The front end of the drone's removable battery docks with the main hull. The joint floods, so this end bears 15 bar. 1,500 a year.

Zero is the hull's rim, minus going in. The hull's skirt is 108 mm wide and 17 mm deep, with a 1.5 mm chamfer. Two sprung 4 mm pins at its sides, at -6.5, reach to 50.2 mm from the axis and retract 4 mm. The pack slides in by hand and may arrive 4 mm low.

On the battery's side, a 120 mm can starts at +3. Its bore is 116.2 mm for 7 mm, then a cone to 115; four M3 screws sit 4.5 mm from its rim. It is sealed by two O-rings 112 x 2. A power socket, M30 x 1 with a 40 x 2.5 mm flange, seats at -13.5 on the axis. A relief valve M10 x 1 with a 16 mm hexagon goes beside it. Four pillars with 5 mm M3 studs stand at (±14, ±44.5), at zero.

Docking shapes the nose. It is 107.6 mm wide, 0.2 mm a side in the skirt, and starts with a 30° ramp 4 mm high. The ramp lifts a low pack into line and pushes the pins back. They drop into a groove 4.4 mm wide and 4 deep. It runs all round, so it is simply turned. A 3 mm flange at the hull's rim stops the pack.

The part is 6061-T6, turned and hard anodised. The end wall is 6 mm thick over 86 mm: with a held rim, 0.75 × 1.5 × (43 / 6)² = 58 MPa. The socket's hole raises that, so a pressure test must confirm it. The socket's flange and the valve's head lie in a 3 mm well, behind the nose.

The rear spigot is 114.9 mm with two grooves that squeeze the cord by about 22%. Its first 6 mm are 116.1 mm wide and take the rim screws. The pillars stand on an inner step, tapped blind, so no thread leaks.

The part in build123d (millimetres):

```python
"""Battery head."""

import math
from build123d import *

SIDES = (-1, 1)
CORNERS = [(sy, sz) for sy in SIDES for sz in (1, -1)]
HULL_R, SEAL_R, GROOVE_R, GROOVE_W = 60, 57.5, 55.95, 2.65  # grooves for O-rings 112 x 2
SPIGOT_R, SPIGOT_L, GROOVES, RIM_SCREW = SEAL_R - 0.05, 20, (11, 16), 4.5  # lengths from the can's rim
BAND_R = 58.1
BAND_L = 7
JOINT_X = -99
SECTION_L = 85
CABIN_R = 50.5
BULKHEAD = 59
BULKHEAD_T = 9
SKIRT_R = 54
WET_FACE = BULKHEAD + BULKHEAD_T
LOCK_Z = SECTION_L - 6.5
BATTERY_X = JOINT_X + SECTION_L
CAN_X = BATTERY_X + 3
RAMP, RAMP_ANGLE = 4, 30  # the nose lifts a low pack into the skirt, and pushes the lock pins back
WELL_R = 46
WELL = 3
HEAD_WALL = 6
HEAD_BORE_R = 43
SOCKET_THREAD = 30
VALVE_THREAD = 10
VALVE_PORT = (0, -32)
PACK_POSTS = [(sy * 14, sz * 44.5) for sy, sz in CORNERS]


def polar(r, angle):
    return r * math.cos(math.radians(angle)), r * math.sin(math.radians(angle))


def radial(r, angle, z):
    """A place on a round piece: its z points outward, its x along the piece's axis."""
    return Location(Plane((*polar(r, angle), z), x_dir=(0, 0, 1), z_dir=(*polar(1, angle), 0)))


def outline(points, plane=Plane.XY):
    """A face through the points. A third number is the radius of the arc that ends there, positive anticlockwise."""
    with BuildSketch(mode=Mode.PRIVATE) as sketch:
        with BuildLine():
            for a, b in zip(points, [*points[1:], points[0]]):
                if len(b) == 3:
                    RadiusArc(a[:2], b[:2], -b[2])
                else:
                    Line(a[:2], b)
        make_face()
    face = sketch.sketch.face()
    return plane * (face if face.normal_at().Z > 0 else -face)


def turned(profile):
    """A profile of (r, z) revolved about z."""
    with BuildPart(mode=Mode.PRIVATE) as part:
        revolve(outline(profile, Plane.XZ), Axis.Z)
    return part.part


PITCH = {2: 0.4, 2.5: 0.45, 3: 0.5, 4: 0.7, 5: 0.8, 6: 1, 8: 1.25}


def drill_depth(d, depth):
    """The full diameter of a tap drill reaches two pitches under the thread."""
    return depth + 2 * PITCH[d]


def tapped(d, depth):
    """A blind tapped hole, down from z = 0."""
    core, floor = (d - PITCH[d]) / 2, drill_depth(d, depth)
    return turned([(0, -floor - 0.6 * core), (core, -floor), (core, -depth), (d / 2, -depth), (d / 2, 0.5), (0, 0.5)])


def spigot(z0, way):
    """A sealing spigot with two O-ring grooves, from its shoulder at z0 to its tip."""
    points = [(BAND_R - 0.05, 0), (BAND_R - 0.05, BAND_L - 0.6), (SPIGOT_R, BAND_L)]
    for at in GROOVES:
        points += [(SPIGOT_R, at - GROOVE_W / 2), (GROOVE_R, at - GROOVE_W / 2), (GROOVE_R, at + GROOVE_W / 2), (SPIGOT_R, at + GROOVE_W / 2)]
    return [(r, z0 + way * z) for r, z in points + [(SPIGOT_R, SPIGOT_L - 1), (SPIGOT_R - 0.5, SPIGOT_L)]]


def spigot_bore(z0, way):
    """From a spigot's tip to the band that takes the rim screws."""
    return [(r, z0 + way * z) for r, z in ((CABIN_R + 3.5, SPIGOT_L), (CABIN_R + 3, SPIGOT_L - 0.5), (CABIN_R + 3, RIM_SCREW + 4.5), (CABIN_R, RIM_SCREW + 3))]


QUARTERS = (0, 90, 180, 270)
RIM_TAP = 5
STACK_TAP = 5.6
NOSE, NOSE_R, FLANGE_L = WET_FACE + 0.5 - SECTION_L, SKIRT_R - 0.2, CAN_X - BATTERY_X  # the head's front face counts from the hull's rim
LOCK_GROOVE, WELL_FLOOR = (LOCK_Z - SECTION_L - 2.2, LOCK_Z - SECTION_L + 2.2), NOSE + WELL
BATTERY_HEAD = [(SOCKET_THREAD / 2, WELL_FLOOR), (WELL_R, WELL_FLOOR), (WELL_R + 1, NOSE), (NOSE_R - RAMP, NOSE), (NOSE_R, NOSE + RAMP / math.tan(math.radians(RAMP_ANGLE))),
                (NOSE_R, LOCK_GROOVE[0]), (NOSE_R - RAMP, LOCK_GROOVE[0]), (NOSE_R - RAMP, LOCK_GROOVE[1]), (NOSE_R, LOCK_GROOVE[1]), (NOSE_R, 0), (HULL_R, 0), (HULL_R, FLANGE_L),
                *spigot(FLANGE_L, 1), *spigot_bore(FLANGE_L, 1), (CABIN_R, 0), (HEAD_BORE_R, 0), (HEAD_BORE_R, WELL_FLOOR + HEAD_WALL), (SOCKET_THREAD / 2, WELL_FLOOR + HEAD_WALL)]

with BuildPart() as head:
    add(turned(BATTERY_HEAD).rotate(Axis.Z, 45))
    with Locations(*[radial(BAND_R, angle, FLANGE_L + RIM_SCREW) for angle in QUARTERS]):
        add(tapped(3, RIM_TAP), mode=Mode.SUBTRACT)
    with Locations(*PACK_POSTS):
        add(tapped(3, STACK_TAP), mode=Mode.SUBTRACT)
    with Locations(VALVE_PORT):
        Hole(VALVE_THREAD / 2)  # M10 x 1

result = head.part
```
